- Closes the mouth of a boom's telescope cylinder, guides its 105 mm chromed tube and stops its stroke.
- Datum: the mouth's end face, depths measured inward.
- Mouth: 158 outside, thread M140 x 2 down to 39, a bore of 134 from 49 to 65 deep, then a cone to the cylinder's 130.
- A stop tube, 118 outside and 106 inside, strikes the gland at full stroke with up to 332 kN. It must stop 63 deep.
- Outside, 65 mm is free along the tube.
- Wiper to ISO 6195 A, rod seal to ISO 5597, O-ring cord 3. Oil at 250 bar; rubber dust outside.
- Must come out with hand tools for new seals.
- 20 a year.

Threads centre poorly, so I let them only hold. A pilot of 133.9 beyond the thread fits the 134 bore, centres the gland and carries the O-ring. The thread then stays outside the oil.

Ductile iron serves as the guide itself, bored 105.2 for the 105 tube. The stop tube meets the nose on about 1,740 mm², so 332 kN makes 191 MPa, local and in compression. The same force shears 33 mm of M140 thread at roughly 30 MPa.

The rod seal's groove is 120 across and lies under the thread, where 8.8 mm of wall remains to the thread's root. The wiper sits 3 inside the outer face. The lip of an ISO 6195 A wiper reaches out past its groove. A rim bored 105.2 like the guide would leave it 0.1 mm a side, and the dust that it scrapes off no way out. So I open the 3 mm rim outside the groove to 112, which gives the lip 3.5 mm a side; 4 mm of shoulder still holds the wiper. Makers differ a little here, so the chosen wiper's data sheet has the last word on the 112.

A flange of 158 seats on the mouth and stands out 17. Two 9 mm holes in it take a pin spanner. Everything is round, so it is all lathe work apart from those holes.

The part in CadQuery (millimetres):

```python
"""Telescope gland."""

import cadquery as cq

running = 0.1
play = 0.2
tele_1 = (146, 130, 105)
tele_mouth_d = 158
rod_groove = (7.5, 12.5)
wiper_set = 3
lip_room = 7  # on the diameter: the wiper's lip reaches out through the rim, and dust leaves there
seal_set = 8
o_ring_groove = (2.4, 4)
o_ring_set = 10
gland_nose = 18
relief = 6
pilot_over = 4
thread_over = 10
tele_mouth = (45, 75)


def wiper_groove(rod):
    """Depth and width, ISO 6195 A."""
    return (4, 5) if rod < 100 else (7.5, 9.5)


def turned(*corners):
    """Half the section of a round piece, from corners (diameter, z)."""
    return cq.Workplane("XZ").polyline([(d / 2, z) for d, z in corners]).close()


def rounds(diameter, z0, z1):
    return cq.Workplane("XY", origin=(0, 0, z0)).circle(diameter / 2).extrude(z1 - z0)


def groove_out(diameter, depth, wide, middle):
    floor, low, high = diameter - 2 * depth, middle - wide / 2, middle + wide / 2
    return turned((floor, low), (diameter + 2, low), (diameter + 2, high), (floor, high)).revolve(360, (0, 0, 0), (0, 1, 0))


def gland(cylinder, long, *head, spanner=0):
    """Guides a rod, and is screwed into the mouth, whose pilot alone centres and seals it. Its seat is at z = 0, its nose points up; head: its outside from the outer face to the seat."""
    _, bore, rod = cylinder
    size, pilot, end, face = bore + thread_over, bore + pilot_over, long + gland_nose, head[0][1]
    part = turned(
        (rod + lip_room + 2, face), *head, (size - 3, 0), (size - 3, relief), (size, relief), (size, long - relief),
        (pilot - running, long - 3), (pilot - running, end - 2), (pilot - 2, end),
        (rod + play + 3, end), (rod + play, end - 3), (rod + play, face + wiper_set),
        (rod + lip_room, face + wiper_set), (rod + lip_room, face + 1),
    ).revolve(360, (0, 0, 0), (0, 1, 0))
    for (deep, wide), z in ((wiper_groove(rod), face + wiper_set), (rod_groove, long - seal_set - rod_groove[1])):
        part = part.cut(rounds(rod + 2 * deep, z, z + wide))
    part = part.cut(groove_out(pilot, *o_ring_groove, long + o_ring_set))
    if spanner:
        # for a pin spanner
        part = part.cut(
            cq.Workplane("XY", origin=(0, 0, face))
            .pushPoints([(0, -spanner), (0, spanner)])
            .circle(9 / 2)
            .extrude(8)
        )
    return part


result = gland(tele_1, tele_mouth[0], (tele_mouth_d - 6, -17), (tele_mouth_d, -14), (tele_mouth_d, 0), spanner=68)
```
